- The moving half of a shoulder's end stop, fixed to the face of a cast aluminium arm.
- Datum: shoulder axis, at the arm's face. There is 25 mm of solid metal behind that face at the stop.
- Opposite, 1 mm away, a fixed part has a ring groove: mean radius 48 mm, 13.6 mm wide, 12.5 mm deep, ending ±143.1° from its middle.
- Travel is ±117.5°. Metal must land 2.6° beyond it.
- Before that, urethane pads land. Each is 11.2 mm wide, 6 mm high and 8 mm long, and may be pressed by 2 mm.
- Force when metal lands: 217 N m / 48 mm = 4.5 kN.
- Replaceable after a crash.
- One per arm, 1,000 arms a year.

Metal must land at 117.5 + 2.6 = 120.1°, so the lug reaches 143.1 − 120.1 = 23° to each side of its middle. It is a curved C45 block, 12 mm wide, milled in two set-ups and blackened.

The blow should not go through screws. The lug is therefore sunk 6 mm into a fitting pocket, whose end takes the 4.5 kN. Two M5 screws, 13 mm apart, only hold it down, and let it be changed. Their heads lie in 5.2 mm counterbores, out of the groove floor's way.

Above the face it stands 13 mm high, which leaves 0.5 mm to the groove's floor. The lower part of each end is the steel shoulder, 6 mm deep in the groove. Above it the end is cut back by 6 mm to seat a pad, so 2 mm of the pad stands out: exactly what it may be pressed before the steel lands.

The part in build123d (millimetres):

```python
"""Stop lug 2."""

import math
from collections import namedtuple
from build123d import *

LEAD = 0.5  # lead-in chamfer of seats
CLEARANCE = {2.5: 2.9, 3: 3.4, 4: 4.5, 5: 5.5, 6: 6.6, 8: 9, 10: 11, 12: 13.5}
CAP_HEAD = {2.5: (4.5, 2), 3: (5.5, 2.5), 4: (7, 3), 5: (8.5, 4), 6: (10, 5), 8: (13, 6), 10: (16, 8)}  # head, key
Stop = namedtuple("Stop", "radius width depth half pad land")  # half: degrees from the middle of the lug or key to its end; pad: its length; land: how deep the steel lands
STOP = {1: Stop(79, 10, 14, 9, 20, 7), 2: Stop(48, 12, 12.5, 23, 8, 6), 3: Stop(40, 12, 12.5, 26, 8, 6), 4: Stop(45, 4.8, 7, 10, 10, 3)}
JOINT_GAP = 1
LUG_CORNER = 2.8
PAD_SQUEEZE = 0.25
LUG_SUNK = {2: 6, 3: 5}
LUG_SCREWS_APART = 13
LUG_HEAD_ROOM = 5.2
PAD_PROUD = PAD_SQUEEZE * STOP[2].pad
UNIT = {"X": Vector(1, 0, 0), "Y": Vector(0, 1, 0), "Z": Vector(0, 0, 1)}
CUTS = []  # the machined features of the piece that was built last, for its programs


def polar(r, degrees):
    return r * math.cos(math.radians(degrees)), r * math.sin(math.radians(degrees))


def plane(axis, level):
    """The plane square to an axis; its sketch coordinates are the other two axes, in their order."""
    return {"X": Plane.YZ.offset(level), "Y": Plane.XZ.offset(-level), "Z": Plane.XY.offset(level)}[axis]


def spot(way, level, u=0, v=0):
    """A place on a face that looks along way, such as "-Y"."""
    axis = way[1]
    return Location(Plane(plane(axis, level).from_local_coords((u, v)), UNIT["Y" if axis == "X" else "X"], UNIT[axis] * int(way[0] + "1")))


def outline(corners, inset=0.0):
    """A closed sketch through corners (u, v) or (u, v, radius), drawn inset further in."""
    points = [Vector(*c[:2]) for c in corners]
    hand = math.copysign(1, sum(a.cross(b).Z for a, b in zip(points, points[1:] + points[:1])))
    bends = []
    for k, p in enumerate(points):
        a, b = (p - points[k - 1]).normalized(), (points[(k + 1) % len(points)] - p).normalized()
        turn = math.atan2(a.cross(b).Z, a.dot(b))
        p += Vector(-(a + b).Y, (a + b).X) * (hand * inset / (1 + a.dot(b)))
        r = max(corners[k][2] - inset * math.copysign(1, turn * hand), min(corners[k][2], 1)) if len(corners[k]) > 2 else 0
        run = r * math.tan(abs(turn) / 2)
        bends.append((p - a * run, p + (b - a).normalized() * (r / math.cos(turn / 2) - r), p + b * run) if r else (p, p))
    edges = []
    for bend, following in zip(bends, bends[1:] + bends[:1]):
        if len(bend) == 3:
            edges.append(Edge.make_three_point_arc(*bend))
        if (following[0] - bend[-1]).length > 1e-6:
            edges.append(Edge.make_line(bend[-1], following[0]))
    return Wire(edges)


def oblong(u0, u1, v0, v1, r=0):
    return [(u, v, r) if r else (u, v) for u, v in ((u0, v0), (u1, v0), (u1, v1), (u0, v1))]


def sector(r, width, a, b, corner, far_corner=None):
    """A curved strip of middle radius r, from the angle a to b, with rounded corners."""
    def end(angle, inward, c):
        turns = [angle + inward * math.degrees(math.asin(c / (r + s * (width / 2 - c)))) for s in (-1, 1)]
        middles = [Vector(*polar(r + s * (width / 2 - c), t)) for s, t in zip((-1, 1), turns)]
        out = Vector(*polar(1, angle - inward * 90))
        return [(m + rim * c, m + (rim + out).normalized() * c, m + out * c) for m, rim in zip(middles, (Vector(*polar(-1, turns[0])), Vector(*polar(1, turns[1]))))]
    near, far = end(a, 1, corner), end(b, -1, far_corner or corner)
    rims = [Edge.make_three_point_arc(p[0], polar(r + s * width / 2, (a + b) / 2), q[0]) for s, p, q in zip((-1, 1), near, far)]
    return Wire([*rims, *[Edge.make_three_point_arc(*arc) for arc in near + far], *[Edge.make_line(p[2], q[2]) for p, q in (near, far)]])


def prism(axis, a, b, sketch):
    """A sketch, or its corners, extruded along an axis from a to b."""
    wire = sketch if isinstance(sketch, Wire) else outline(sketch)
    return Solid.extrude(plane(axis, a) * Face(wire), UNIT[axis] * (b - a))


def spun(profile, at=Location()):
    """A solid of revolution about the z axis of at, from corners (radius, z)."""
    return Solid.revolve(Plane.XZ * Face(outline(profile)), 360, Axis.Z).moved(at)


def cut(*solids):
    add(list(solids), mode=Mode.SUBTRACT)


def note(kind, **sizes):
    """Lists a machined feature, with the work as it is before."""
    CUTS.append(dict(kind=kind, work=BuildPart._get_context().part, **sizes))


def recess(at, sketch, depth, above=0):
    """Mills a sketch, drawn about at, so deep into that face."""
    wire, floor = sketch if isinstance(sketch, Wire) else outline(sketch), at * Pos(0, 0, -depth)
    note("pocket", at=floor, wire=floor * wire, height=depth + above)
    cut(prism("Z", 0, depth + above, wire).moved(floor))


def bore(places, d, depth, fit=False, above=0):
    """Round pockets. A fit is bored to H7 and has a lead-in."""
    places = places if isinstance(places, list) else [places]
    mouth = [(d / 2, -LEAD), (d / 2 + LEAD, 0)] if fit else [(d / 2, above)]
    note("bore", places=places, d=d, depth=depth, fit=fit, above=above)
    shape = spun([(0, -depth), (d / 2, -depth), *mouth, (0, above)])
    cut(*[shape.moved(p) for p in places])


def point_of(d):
    return d / 2 / math.tan(math.radians(59))


def drill(places, d, depth, through=True, ream=False, above=0):
    """Drilled holes; a blind one ends in the drill's point. A reamed one is drilled 0.2 smaller and 1 deeper."""
    note("ream" if ream else "drill", places=places, d=d, depth=depth, through=through, above=above)
    small, deep = (round(d - 0.2, 1), depth + 1) if ream and not through else (d, depth)
    tip = [(0, -deep)] if through else [(0, -deep - point_of(small))]
    wall = [(small / 2, -deep), (small / 2, -depth), (d / 2, -depth)] if deep > depth else [(d / 2, -depth)]
    mouth = [(d / 2, -0.3), (d / 2 + 0.3, 0), (0, 0)] if ream else [(d / 2, above), (0, above)]
    shape = spun([*tip, *wall, *mouth])
    cut(*[shape.moved(p) for p in places])


def lug_screws(n, z):
    return [Rot(0, 0, side * math.degrees(LUG_SCREWS_APART / 2 / STOP[n].radius)) * Pos(STOP[n].radius, 0, z) for side in (-1, 1)]


def stop_block(n, low, high, half, corner):
    s = STOP[n]
    plan = sector(s.radius, s.width, -half, half, corner)
    add(prism("Z", low, high, plan))
    note("profile", at=spot("+Z", low), wire=plane("Z", low) * plan, height=high - low)


def lug_top(n):
    return JOINT_GAP + STOP[n].depth - 0.5


def lug_ends(n):
    """The two shoulders of a lug; y points away from its middle."""
    s = STOP[n]
    return [Rot(0, 0, side * s.half) * Pos(s.radius, 0, JOINT_GAP + s.land) * Rot(0, 0, 90 - side * 90) for side in (1, -1)]


n = 2

s, high = STOP[n], lug_top(n)
with BuildPart() as part:
    stop_block(n, -LUG_SUNK[n], high, s.half, LUG_CORNER)
    for end in lug_ends(n):
        recess(end, oblong(-20, 20, PAD_PROUD - s.pad, 24), 0, above=high)
    bore(lug_screws(n, high - LUG_HEAD_ROOM), CAP_HEAD[5][0] + 0.5, 0, above=LUG_HEAD_ROOM)
    drill(lug_screws(n, high - LUG_HEAD_ROOM), CLEARANCE[5], high - LUG_HEAD_ROOM + LUG_SUNK[n])

result = part.part
```
